- Holds the servo that works a drone's cargo hooks, and steadies the hook shaft beside its crank.
- Datum: the shaft's axis, which runs fore and aft.
- Rail: an upright sheet; its outer face lies 7.8 mm inboard of the shaft. It has 3.4 mm holes 10 and 79 mm above the shaft.
- Shaft bush: 8 mm outside, pressed in, 5 mm long behind its flange.
- Servo axis: 6.5 mm outboard of the shaft and 36 mm above. The body is 20 mm wide and reaches 10.1 mm below and 30.3 mm above that axis.
- Servo ears: holes 14.65 mm below and 34.85 mm above the servo's axis, 5 mm to either side, for M3.
- Loads: about 125 N on the bush in flight and 500 N in a hard landing, mostly downward; 3.2 N m from a stalled servo. The link between servo and crank pushes the servo's shaft up as hard as it pushes the hook shaft down. A bush beyond the link, on another part, takes half of that; the servo passes on the rest, about 60 N in flight and 250 N in a hard landing.
- Room: 21 mm outboard of the shaft.
- Damp air.
- 100 a year; right and left are mirror images.

Bush, servo and rail holes all lie in one upright plane, so I use a single plate that stands edge-on to the rail. It is laser-cut from 6 mm aluminium 6061-T6, then reamed and tapped in a jig, and anodised. Turned over, it fits the other side.

The 6 mm carries the bush over its full 5 mm. It also leaves 1.5 mm of metal beside each M3 thread in the back edge, where the rail's screws enter.

The servo sits in a notch that is open outboard, 41.2 mm high for a 40.4 mm body, so it slides in from the side. Four M3 threads take its ears.

Behind the servo remains a strip 4 mm wide. At stall the ears push with 3.2 / 0.0495 = 65 N and the rail's screws answer with 46 N. At the notch's corner that leaves 0.45 N m on 16 mm³, or 28 MPa from the torque alone.

A hard landing asks more of the strip: the servo pushes up with 250 N, 12.3 mm outboard of the strip's middle. If the strip took all of it, that would be 3.1 N m, or 192 MPa, and 250 / 24 = 10 MPa of pull. These 200 MPa stay below the 240 MPa that 6061-T6 bears at least before it yields.

On one rail screw's 5 mm², 500 N is 100 MPa.

The model, in CadQuery:

```python
"""Servo mount, drawn lying flat: x points outboard, y up, and z along the hook shaft."""

import cadquery as cq

DRILL_DEPTH = 10.5
TUBE = 20
LEG_X = 167
RAIL_T = 1.2
BEAM_Z = 91
BEAM_ROW = 5
RAIL_X = LEG_X + TUBE / 2 + RAIL_T  # its outer face
HOOK_AXIS = (186, 76)
CHEEK_T = 6
CHEEK_X = 194
BUSH_D = 8
SERVO_AXIS = (192.5, 112)
SERVO_HOLES = (-14.65, 34.85)
MOUNT_Z, MOUNT_X, MOUNT_SCREWS = (69, 160), 203, (BEAM_Z - BEAM_ROW, 155)


def prism(points, thickness):
    """A polygon, extruded about its plane; a corner's third number is its radius."""
    body = cq.Workplane("XY").polyline([p[:2] for p in points]).close().extrude(thickness / 2, both=True)
    for x, y, r in points:
        body = body.edges("|Z").edges(cq.selectors.NearestToPointSelector((x, y, 0))).fillet(r)
    return body


def rail_plate(edge, screws, centre=HOOK_AXIS, bore=BUSH_D):
    """A plate that stands on the rail's outer face, bored at its origin and tapped from its back edge."""
    plate = prism([(x - centre[0], z - centre[1], r) for x, z, r in edge], CHEEK_T)
    taps = (
        cq.Workplane("YZ", origin=(RAIL_X - centre[0], 0, 0))
        .pushPoints([(z - centre[1], 0) for z in screws])
        .circle(3 / 2)
        .extrude(DRILL_DEPTH)
    )
    return plate.faces(">Z").workplane(origin=(0, 0, 0)).hole(bore).cut(taps)


SERVO_SCREWS = [(SERVO_AXIS[0] + dx, SERVO_AXIS[1] + dz) for dz in SERVO_HOLES for dx in (-5, 5)]


def make_servo_mount():
    x, z = SERVO_AXIS
    edge = [(RAIL_X, MOUNT_Z[0], 0.5), (CHEEK_X - 2, MOUNT_Z[0], 5), (MOUNT_X, z - 22, 5), (MOUNT_X, z - 10.5, 1), (x - 10.3, z - 10.5, 0.5), (x - 10.3, z + 30.7, 0.5),
            (MOUNT_X, z + 30.7, 1), (MOUNT_X, z + 40, 3), (CHEEK_X - 2, MOUNT_Z[1], 3), (RAIL_X, MOUNT_Z[1], 0.5)]
    return (
        rail_plate(edge, MOUNT_SCREWS)
        .faces(">Z")
        .workplane(origin=(0, 0, 0))
        .pushPoints([(u - HOOK_AXIS[0], v - HOOK_AXIS[1]) for u, v in SERVO_SCREWS])
        .hole(3)
    )


result = make_servo_mount()
```
